In a small toy gearbox, one piece takes the drive from the motor's worm to the gear on the crank. It turns at 300 rpm, in grease, on a fixed steel pin of 2 mm.

The worm is single-start, module 0.5, with a pitch radius of 2.5 mm. Its axis is square to the pin and 8.75 mm from it; take its plane as zero along the pin. The driven gear has 40 teeth, module 0.5, a profile shift of −0.3 and a tip radius of 10.35 mm. Its axis is parallel, 12.44 mm away, and its teeth lie from 3.4 to 6.0 mm to the right. The motor must turn 100 times for each turn of that gear.

Thrust faces stand 1.5 mm to the left and 6.0 mm to the right. The crank slips at 68 mN m, which is 17 mN m here. We need 200,000 a year.

The worm's distance leaves a pitch radius of 6.25 mm, which is 25 teeth. A total of 100:1 then asks for 10 teeth against the 40. Wheel and pinion are one acetal moulding, so no joint has to carry the torque, and acetal runs well on the steel pin.

The wheel is 2.6 mm wide and centred on the worm. It ends 2.1 mm short of the large gear, whose tips overlap it. Its teeth are straight, although the worm's lead angle is 5.7 degrees, so it leaves the mould without turning. The contact is narrow, but the tooth force is only 17/6.25 = 2.7 N.

The pinion bears 17/2.5 = 6.8 N. A profile shift of +0.3 matches the gear and thickens its roots, leaving about 1 mm of material round the 2.1 mm bore. The piece is 7.2 mm long, with 0.3 mm of end play between the thrust faces.

The model, in CadQuery:

```python
"""Worm wheel."""

import math
import cadquery as cq

PLAY = 0.2
END_PLAY = 0.1
PIN_D = 2
MODULE = 0.5
WHEEL_TEETH = 25
PINION_TEETH = 10
PINION_SHIFT = 0.3
GEAR_W = 2.6
BACKLASH = 0.06
GEAR_X = 6.5
THRUST_T = 0.5


def tan(degrees):
    return math.tan(math.radians(degrees))


def polar(r, degrees):
    return r * math.cos(math.radians(degrees)), r * math.sin(math.radians(degrees))


def gear_outline(teeth, shift=0.0):
    """Involute teeth of 20 degrees, the first along x."""
    pitch = MODULE * teeth / 2
    base, tip, root = pitch * math.cos(math.radians(20)), pitch + MODULE * (1 + shift), pitch - MODULE * (1.25 - shift)
    tip -= 0.05 * (teeth <= PINION_TEETH)
    middle, step = (base + tip) / 2, 360 / teeth

    def unrolled(r):
        a = math.acos(min(base / r, 1))
        return math.tan(a) - a

    def half(r):
        return math.degrees((math.pi / 2 + 2 * shift * tan(20) - BACKLASH / MODULE) / teeth + unrolled(pitch) - unrolled(r))

    outline = cq.Workplane("XY", origin=(0, 0, -GEAR_W / 2)).moveTo(*polar(root, -half(base)))
    for k in range(teeth):
        outline = (
            outline
            .lineTo(*polar(base, k * step - half(base)))
            .threePointArc(polar(middle, k * step - half(middle)), polar(tip, k * step - half(tip)))
            .lineTo(*polar(tip, k * step + half(tip)))
            .threePointArc(polar(middle, k * step + half(middle)), polar(base, k * step + half(base)))
            .lineTo(*polar(root, k * step + half(base)))
        )
        if k < teeth - 1:
            outline = outline.lineTo(*polar(root, (k + 1) * step - half(base)))
    return outline.close()


def make_worm_wheel():
    wheel = gear_outline(WHEEL_TEETH).extrude(GEAR_W)
    pinion = gear_outline(PINION_TEETH, PINION_SHIFT).extrude(END_PLAY + THRUST_T - GEAR_X + GEAR_W / 2)
    return (
        wheel.union(pinion)
        .faces(">Z").workplane(origin=(0, 0, 0))
        .hole(PIN_D + PLAY / 2)
    )


result = make_worm_wheel()
```
